Spilled drinks leave a hospital robot through soft hoses. Each hose needs a connection to the sheet that it drains, in three places per robot.

- Sheets: two are 3 mm steel, one is 4 mm aluminium; each has a 9.2 mm hole.
- On the steel sheets the connection sits at the bottom of a round pocket, 14 mm across and 2 mm deep, and must not stand above the pocket's rim.
- Hose: silicone, 8 mm bore, 11 mm outside. It is pushed on from below, starts 3 mm under the sheet and must hold without a clip.
- The joint with the sheet is bedded in sealant.
- Water, coffee and cleaning agents; no pressure.
- 120 a year.

One piece should serve both sheet thicknesses. A flanged tube does: it drops in from above, and 22 mm of stem leaves 16 mm inside the hose under the steel sheets and 15 mm under the aluminium one.

The stem is 9 mm across, so the 8 mm hose stretches by an eighth and grips without a clip. Its last 3 mm taper by 0.6 mm on the radius, to start the hose. The 6 mm bore leaves a 1.5 mm wall.

The flange is 13 mm across, which fits the 14 mm pocket and gives the sealant a ring about 2 mm wide. It is 1 mm thick, so in the pocket it stays 1 mm below the rim. On the flat aluminium sheet it leaves a film of up to 1 mm of water, which I accept.

All of it is round, so it is turned from ABS rod; 120 a year wouldn't repay a mould.

The model, in CadQuery:

```python
"""Drain spigot."""

import cadquery as cq

SPIGOT_D = 9
SPIGOT_BORE = 6
SPIGOT_L = 22
SPIGOT_FLANGE = 13
SPIGOT_FLANGE_T = 1
SPIGOT_NOSE = (0.6, 3)


def make_drain_spigot():
    """Bedded in sealant; z = 0 is under its flange."""
    bore, r, flange = SPIGOT_BORE / 2, SPIGOT_D / 2, SPIGOT_FLANGE / 2
    return (
        cq.Workplane("XZ")
        .polyline([
            (bore, -SPIGOT_L),
            (r - SPIGOT_NOSE[0], -SPIGOT_L),
            (r, SPIGOT_NOSE[1] - SPIGOT_L),
            (r, 0),
            (flange, 0),
            (flange, SPIGOT_FLANGE_T),
            (bore, SPIGOT_FLANGE_T),
        ])
        .close()
        .revolve(360, (0, 0, 0), (0, 1, 0))
    )


result = make_drain_spigot()
```
